This single-use plate holds 96 liquid samples that are read through the well floors. 2,000,000 are needed a year, at low cost. Heights are from the bench, positions from the centre of the footprint.

- Nests: foot 127.76 x 85.48 mm, corners R1.6 to 4.8, flange 2.41 high.
- Lids and grippers: body above the flange 122.5 to 124.5 by 80.5 to 82.3 mm; squeeze 15 N.
- Pipettes: 12 x 8 wells at 9 mm, centred; A1 at x -49.5, y +31.5, and marked.
- Sealing film: lies at 14.35 mm.
- Carrier: flat, or with a centred pad 110 x 74 mm, 1.5 high. Spun at 800 g with 250 µl a well, 550 N in all.
- Each well holds 300 µl or more; cells gather at its centre.
- Plates stack on each other without jamming, within 1 mm of centre.
- Contents: buffers, briefly ethanol or bleach; -20 to 50 °C. Never autoclaved.

Reading through the floor calls for a clear plastic, and low cost without autoclaving points to polystyrene. It is injection moulded in one straight pull, so outer walls have 1 degree of draft and bores 2.5.

Each well is a taper on a 3.1 mm hemisphere, which gathers cells and holds 335 µl. Its 0.9 mm floor ends in a free dome, 2.35 mm above the bench and clear of the pad.

The 550 N spin load would bend a plain 1 mm deck, so R0.9 blends join neighbouring cups into ties 9.4 mm deep and about 2.7 mm wide at the bottom. Ten long ribs pass the load to the skirt, and slope upward to leave room for the pad. The thick ties may cause slight sink.

Raised rims give the film a 0.4 mm land. Under the flange, a shoulder rests on the next plate's deck, and sloped lugs centre it with about 0.5 mm of play at the sides and 0.8 at the ends. A sunk arrow marks A1.

CAD program (CadQuery, mm):

```python
"""Plate."""

from math import cos, radians, sin, sqrt, tan
import cadquery as cq

BASE_L, BASE_W, BASE_R = 127.76, 85.48, 1.7
FLANGE_H, END_LEDGE, SIDE_LEDGE = 2.41, 2.0, 1.7
GATE_W, GATE_DEPTH, GATE_STUB = 8, 0.9, 0.15  # edge gate in the back flange, and the most that trimming leaves
RELIEF_W, RELIEF = 10, 0.2  # keeps the stub inside the footprint
DRAFT = 1
HEIGHT = 14.35
WALL, DECK_T = 1.2, 1.0  # flange and skirt, deck
SKIRT_R, SKIRT_INSIDE_R, EDGE_R = 1.0, 1.2, 0.3
PANEL_AT, PANEL_SIZE, PANEL_R = (58, 11), (5, 26), 2
ARROW_X, ARROW_R = -58, 2
MARK_DEPTH = 0.2  # of panel and arrow
COLUMNS, ROWS, PITCH = 12, 8, 9
MOUTH_D, LEAD_IN, RIM_D, CUP_D = 6.9, 0.5, 8.8, 8.4
RIM_H, RIM_BEVEL = 0.2, 0.05  # a film seals on the rims
WELL_DEPTH, WELL_TAPER, FLOOR_T = 11.1, 2.5, 0.9  # a U floor, 335 microlitres to the brim
WINDOW_D = 6  # the free dome that a well is read through; the cups end in a land round it
BLEND_R = 0.9
ROOT_R = 0.7  # under the deck's margin, which the spin bends
RIB_T, SHORT_RIB_T = 1.8, 1.4
SIDE_RIBS_X = (-4 * PITCH, 0, 4 * PITCH)
END_RIBS_Y = (-2 * PITCH, 2 * PITCH)
SHORT_RIBS_X = (-3 * PITCH, 3 * PITCH)  # front wall only, as deep as the cups
FEET_L, FEET_W = 119, 78  # between the long ribs' feet, which rest on the narrowest SBS top in a stack
PAD_L, PAD_W = 111, 75  # SBS plate: the room inside the skirt, clear up to the domes
LUG_W, SIDE_LUG_X = 2, 37.5
LUG_PROUD, LUG_H, LUG_LEAD = 0.3, 1, 20  # they slope back into the flange
END_LUG_Y = 27
PIP_W = 1.2  # under the short ribs
DECK_Z = HEIGHT - RIM_H
CEILING_Z = DECK_Z - DECK_T
SHOULDER_Z = FLANGE_H - WALL  # rests on the next plate's deck in a stack
BODY_L, BODY_W = BASE_L - 2 * END_LEDGE, BASE_W - 2 * SIDE_LEDGE
RECESS_L, RECESS_W = BASE_L - 2 * WALL, BASE_W - 2 * WALL
GRID_L, GRID_W = (COLUMNS - 1) * PITCH, (ROWS - 1) * PITCH
TAPER, LEAN = radians(WELL_TAPER), tan(radians(DRAFT))
FLOOR_R = (MOUTH_D / 2 * cos(TAPER) - WELL_DEPTH * sin(TAPER)) / (1 - sin(TAPER))
FLOOR_CENTRE_Z = HEIGHT - WELL_DEPTH + FLOOR_R
DOME_R = FLOOR_R + FLOOR_T
DOME_Z = FLOOR_CENTRE_Z - DOME_R
LAND_Z = FLOOR_CENTRE_Z - sqrt(DOME_R**2 - (WINDOW_D / 2)**2)


def place(x, y, angle):
    """A place on the plate, with its x axis turned to face outwards."""
    return cq.Location((x, y, 0), (0, 0, 1), angle)


WELLS = [(i * PITCH - GRID_L / 2, j * PITCH - GRID_W / 2) for i in range(COLUMNS) for j in range(ROWS)]
LONG_RIBS = ([place(x, side * GRID_W / 2, side * 90) for x in SIDE_RIBS_X for side in (-1, 1)]
             + [place(end * GRID_L / 2, y, 90 - end * 90) for y in END_RIBS_Y for end in (-1, 1)])
SHORT_RIBS = [place(x, -GRID_W / 2, -90) for x in SHORT_RIBS_X]
LUGS = ([place(x, side * RECESS_W / 2, side * 90) for x in (-SIDE_LUG_X, SIDE_LUG_X) for side in (-1, 1)]
        + [place(end * RECESS_L / 2, y, 90 - end * 90) for y in (-END_LUG_Y, END_LUG_Y) for end in (-1, 1)])
PIPS = [place(x, -RECESS_W / 2, -90) for x in SHORT_RIBS_X]


def rounded_rect(length, width, radius):
    """Sketch of a rectangle with rounded corners."""
    return cq.Sketch().rect(length, width).vertices().fillet(radius).reset()


def blank():
    """Flange and body with their marks and the stacking recess, before they are cored."""
    flange = cq.Workplane("XY").placeSketch(rounded_rect(BASE_L, BASE_W, BASE_R)).extrude(FLANGE_H, taper=DRAFT)
    skirt = (
        cq.Workplane("XY", origin=(0, 0, FLANGE_H))
        .placeSketch(rounded_rect(BODY_L, BODY_W, SKIRT_R))
        .extrude(DECK_Z - FLANGE_H, taper=DRAFT)
    )
    body = flange.union(skirt).faces("|Z and (not <Z)").edges().fillet(EDGE_R)
    # Marking panel beside column 12, and the arrow at A1
    panel = (
        cq.Workplane("XY", origin=(*PANEL_AT, DECK_Z))
        .placeSketch(cq.Sketch().rect(*PANEL_SIZE).vertices("<X").fillet(PANEL_R).reset())
        .extrude(-MARK_DEPTH)
    )
    arrow = (
        cq.Workplane("XY", origin=(ARROW_X, GRID_W / 2, DECK_Z))
        .polygon(3, 2 * ARROW_R)
        .extrude(-MARK_DEPTH)
    )
    body = body.cut(panel).cut(arrow)
    # The gate's relief and its stub
    relief = (
        cq.Workplane("XY")
        .box(RELIEF_W, 2 * RELIEF, 3 * FLANGE_H)
        .rotate((0, 0, 0), (1, 0, 0), DRAFT)
        .translate((0, BASE_W / 2, 0))
    )
    stub = (
        cq.Workplane("XY", origin=(0, BASE_W / 2 - RELIEF, GATE_DEPTH / 2))
        .box(GATE_W, 2 * GATE_STUB, GATE_DEPTH)
    )
    body = body.cut(relief).union(stub)
    # Stacking recess with its shoulder
    recess = (
        cq.Workplane("XY")
        .placeSketch(rounded_rect(RECESS_L, RECESS_W, BASE_R - WALL))
        .extrude(SHOULDER_Z, taper=DRAFT)
    )
    body = body.cut(recess)
    # Stacking lugs and pips
    feet = cq.Sketch()
    for places, width in ((LUGS, LUG_W), (PIPS, PIP_W)):
        feet.push([p * cq.Location((WALL / 2 - LUG_PROUD, 0, 0)) for p in places]).rect(WALL, width)
    lugs = (
        cq.Workplane("XY", origin=(0, 0, SHOULDER_Z))
        .placeSketch(feet.reset())
        .extrude(-LUG_H, taper=LUG_LEAD)
    )
    return body.union(lugs)


def pockets(foot_z, top_z, ribs, cups=()):
    """The drafted room between skirt, ribs and cups: all that a roller of BLEND_R reaches under the deck."""
    inset = WALL + (CEILING_Z - SHOULDER_Z) * LEAN + BLEND_R
    outline = rounded_rect(BODY_L - 2 * inset, BODY_W - 2 * inset, SKIRT_INSIDE_R - BLEND_R)
    for places, thickness in ribs:
        outline.push([p * cq.Location((PITCH - 2 * BLEND_R, 0, 0)) for p in places])
        outline.rect(2 * PITCH, thickness + 2 * BLEND_R, mode="s")
    if cups:
        outline.push(cups).circle(CUP_D / 2 + BLEND_R, mode="s")
    reach = BLEND_R + (CEILING_Z - foot_z) * LEAN
    faces = [
        cq.Face.makeFromWires(wire)
        for path in outline.reset().clean().wires().vals()
        for wire in path.offset2D(reach, "arc")
    ]
    room = cq.Workplane("XY").newObject(faces).extrude(top_z - foot_z, taper=DRAFT)
    if cups:
        room = (
            room.edges(">Z")
            .filter(lambda e: abs(e.Center().x) > GRID_L / 2 or abs(e.Center().y) > GRID_W / 2)
            .fillet(ROOT_R)
        )
    return room.translate((0, 0, foot_z))


def bore():
    """A well's bore: a cone on a hemisphere."""
    middle = (radians(-90) - TAPER) / 2
    return (
        cq.Workplane("XZ")
        .moveTo(0, FLOOR_CENTRE_Z - FLOOR_R)
        .threePointArc(
            (FLOOR_R * cos(middle), FLOOR_CENTRE_Z + FLOOR_R * sin(middle)),
            (FLOOR_R * cos(TAPER), FLOOR_CENTRE_Z - FLOOR_R * sin(TAPER)),
        )
        .lineTo(MOUTH_D / 2, HEIGHT)
        .lineTo(0, HEIGHT)
        .close()
        .revolve(360, (0, 0, 0), (0, 1, 0))
    )


body, well = blank(), bore().val()
below_cups = pockets(SHOULDER_Z, LAND_Z, [(LONG_RIBS, RIB_T)])
between_cups = pockets(LAND_Z, CEILING_Z, [(LONG_RIBS, RIB_T), (SHORT_RIBS, SHORT_RIB_T)], WELLS)

# The long ribs slope up from their feet to the land
slopes = (
    cq.Workplane("XY", origin=(0, 0, SHOULDER_Z))
    .rect(FEET_L, FEET_W)
    .workplane(offset=DOME_Z - SHOULDER_Z)
    .rect(PAD_L, PAD_W)
    .workplane(offset=LAND_Z - DOME_Z)
    .rect(GRID_L, GRID_W)
    .loft(ruled=True)
)
plate = body.cut(below_cups).cut(slopes)

# Domes under the land, then the pockets that leave cups and ribs standing
domes = cq.Workplane("XY", origin=(0, 0, FLOOR_CENTRE_Z)).pushPoints(WELLS).sphere(DOME_R, combine=False)
plate = plate.union(domes).cut(between_cups)

# Sealing rims, bores and their lead-ins
rim = cq.Solid.makeCone(RIM_D / 2, RIM_D / 2 - RIM_BEVEL, RIM_H, cq.Vector(0, 0, DECK_Z))
rims = cq.Workplane("XY").pushPoints(WELLS).eachpoint(lambda loc: rim.moved(loc))
bores = cq.Workplane("XY").pushPoints(WELLS).eachpoint(lambda loc: well.moved(loc))
plate = plate.union(rims).cut(bores)
plate = plate.faces(">Z").edges(cq.selectors.RadiusNthSelector(0)).chamfer(LEAD_IN)

result = plate
```
